Purpose: connect a welding torch's bracket to an insulating disc on a robot's wrist, so that a removed bracket returns to the same place. z = 0 is the disc's face, with z toward the bracket.

- Disc: Ø78, with a Ø31.5 bore 10 mm deep and four M4 threads at x = ±7, y = ±25.5 mm. Earthed metal lies behind the disc; nothing may go deeper than 8.5 mm into it. Earthed too, and not to be touched, are the heads of the disc's own four M6 screws, 1.5 mm under its face on Ø50 at 45° to x, and a dowel that ends 4 mm under the face at x = 25, y = 0.
- Bracket: a bar 30 mm wide that runs along x, with its flat face at z = 17. It has a clearance hole for one M8 screw on the axis, which enters this part by 12 mm, and two Ø8 dowel holes at x = +13 and −17.
- Load: 36 N m about the axis or tilting, and 150 N.
- The bracket must not go on the wrong way round.
- Spatter; 400 a year.

The outline is round, so it is turned from 6061-T6 and then drilled. A Ø31.4 boss, 3 mm high, centres it in the disc. The flange against the disc is Ø78 × 9, for full support when the torch tilts it. Toward the bracket it steps down to Ø68.

Four M4 countersunk screws pass through its 17 mm into the disc. At y = ±25.5 their heads lie beside the 30 mm bracket, so they can be reached with the bracket on.

The M8 thread runs right through, boss included, and gives the screw all of its 12 mm. Two Ø8 dowels are pressed into reamed holes 9 mm deep. Being 30 mm apart, each takes 36 / 0.030 = 1.2 kN, or 24 MPa in shear. Their unequal distances from the centre let the bracket fit one way only.

CAD program (build123d, mm):

```python
"""Adapter, drawn where it sits on the wrist: the disc's face is at z = -115 and the bracket's at z = -132, so z points away from the bracket."""

import math
from dataclasses import dataclass
from build123d import *

EDGE = 0.5  # lead-in chamfer
PITCH = {2: 0.4, 2.5: 0.45, 3: 0.5, 4: 0.7, 5: 0.8, 6: 1, 8: 1.25}
TAP_DRILL = {2: 1.6, 2.5: 2.05, 3: 2.5, 4: 3.3, 5: 4.2, 6: 5, 8: 6.8}
CLEARANCE = {2: 2.4, 2.5: 2.9, 3: 3.4, 4: 4.5, 5: 5.5, 6: 6.6, 8: 9}
COUNTERBORE = {3: 6.2, 4: 8, 5: 9.5, 6: 11, 8: 16}
SUNK_HEAD = 2.24  # ISO 10642, times the thread
SUNK = 0.25  # countersunk heads lie this far under the face
FLANGE_Z = -105
ISO_PCD = 50
ISO_RECESS = 31.5
ISO_PIN = 6
INSULATOR_D, INSULATOR_LOW = 78, -115
ADAPTER_T, ADAPTER_BOSS, BRACKET_TOP = 9, 68, -132
ADAPTER_HOLE = (7, 25.5)
KEY_PIN_D = 8
KEY_PIN_IN = 8
KEY_PINS = (13, -17)  # unequal, so that the bracket fits one way only
DOWN = (Align.CENTER, Align.CENTER, Align.MAX)
FLIP = Rot(180, 0, 0)


@dataclass
class Holes:
    """Like holes. Each place stands on the face, with its z pointing out of it."""
    places: list
    d: float  # as drilled or reamed
    depth: float
    through: bool = False
    thread: float = 0
    thread_depth: float = 0
    bore: tuple = None  # counterbore: diameter, depth
    sink: float = 0  # countersink's diameter
    ream: bool = False


def tapped(places, m, depth, through=False, **more):
    return Holes(list(places), TAP_DRILL[m], depth if through else depth + 3 * PITCH[m], through, m, depth, **more)


def clear(places, m, depth, bore=0, sunk=0):
    return Holes(list(places), CLEARANCE[m], depth, True, bore=(COUNTERBORE[m], bore) if bore else None, sink=SUNK_HEAD * m + 2 * sunk if sunk else 0)


def reamed(places, d, depth, through=False):
    return Holes(list(places), d, depth, through, ream=True)


def drill(*sets):
    """Cuts holes in the part that is being built."""
    for h in sets:
        with Locations(*[p * Pos(0, 0, 0.5) for p in h.places]):
            past = 0.5 + (0.5 if h.through else 0)
            Cylinder(h.d / 2, h.depth + past, align=DOWN, mode=Mode.SUBTRACT)
            if h.thread:
                Cylinder(h.thread / 2, h.thread_depth + past, align=DOWN, mode=Mode.SUBTRACT)
            if h.bore:
                Cylinder(h.bore[0] / 2, h.bore[1] + 0.5, align=DOWN, mode=Mode.SUBTRACT)
            if h.sink:
                Cone(0, h.sink / 2 + 0.5, h.sink / 2 + 0.5, align=DOWN, mode=Mode.SUBTRACT)


def circle_of(d, n, z, turn=0, down=False):
    """Places on a bolt circle, looking up or down."""
    return [Rot(0, 0, turn + 360 * k / n) * Pos(d / 2, 0, z) * (FLIP if down else Rot()) for k in range(n)]


def facing(way, *points):
    return [Location(Plane(origin=p, z_dir=way)) for p in points]


def steps(z, *runs):
    """Corner points (radius, z) of a stepped diameter that starts at z; each run is (diameter, where it ends)."""
    points = []
    for d, end in runs:
        points += [(d / 2, z), (d / 2, end)]
        z = end
    return points


def section(outside, inside=None, edge=EDGE):
    """Half section of a turned piece from its outside and its bore, both listed upward; square outer corners are chamfered."""
    loop = [Vector(p) for p in outside + (inside or [(0, outside[0][1]), (0, outside[-1][1])])[::-1]]
    points = []
    for a, b, c in zip(loop[-1:] + loop, loop, loop[1:] + loop[:1]):
        come, go = b - a, c - b
        size = min(edge, math.floor(4 * min(come.length, go.length) + 1e-6) / 10)
        if b.X and size >= 0.2 and come.normalized().cross(go.normalized()).Z > 0.999:
            points += [b - come.normalized() * size, b + go.normalized() * size]
        else:
            points.append(b)
    return [(p.X, p.Y) for p in points]


def upright(points):
    """A sketch of r, z points in the XZ plane."""
    return Face(Wire.make_polygon([(r, 0, z) for r, z in points]))


def corners(x, y):
    return [(a * x, b * y) for a, b in ((1, 1), (-1, 1), (-1, -1), (1, -1))]


INSULATOR_T = FLANGE_Z - INSULATOR_LOW
INSULATOR_SUNK = 1.5  # keeps the screw heads clear of the adapter
INSULATOR_HOLES = dict(
    flange=clear(circle_of(ISO_PCD, 4, INSULATOR_LOW, 45, down=True), 6, INSULATOR_T, sunk=INSULATOR_SUNK),
    pin=reamed(circle_of(ISO_PCD, 1, FLANGE_Z), ISO_PIN + 0.02, 6.5),
    adapter=tapped(facing((0, 0, -1), *[(x, y, INSULATOR_LOW) for x, y in corners(*ADAPTER_HOLE)]), 4, INSULATOR_T, True))
ADAPTER_H = INSULATOR_LOW - BRACKET_TOP
ADAPTER_SECTION = section(steps(BRACKET_TOP, (ADAPTER_BOSS, INSULATOR_LOW - ADAPTER_T), (INSULATOR_D, INSULATOR_LOW), (ISO_RECESS - 0.1, INSULATOR_LOW + 3)), edge=0.8)
ADAPTER_HOLES = dict(
    screws=clear([p * Pos(0, 0, ADAPTER_H) for p in INSULATOR_HOLES["adapter"].places], 4, ADAPTER_H, sunk=SUNK),
    middle=tapped(facing((0, 0, -1), (0, 0, BRACKET_TOP)), 8, ADAPTER_H + 3, True),
    pins=reamed(facing((0, 0, -1), *[(x, 0, BRACKET_TOP) for x in KEY_PINS]), KEY_PIN_D - 0.02, KEY_PIN_IN + 1))

with BuildPart() as part:
    revolve(upright(ADAPTER_SECTION), Axis.Z)
    drill(*ADAPTER_HOLES.values())

result = part.part
```
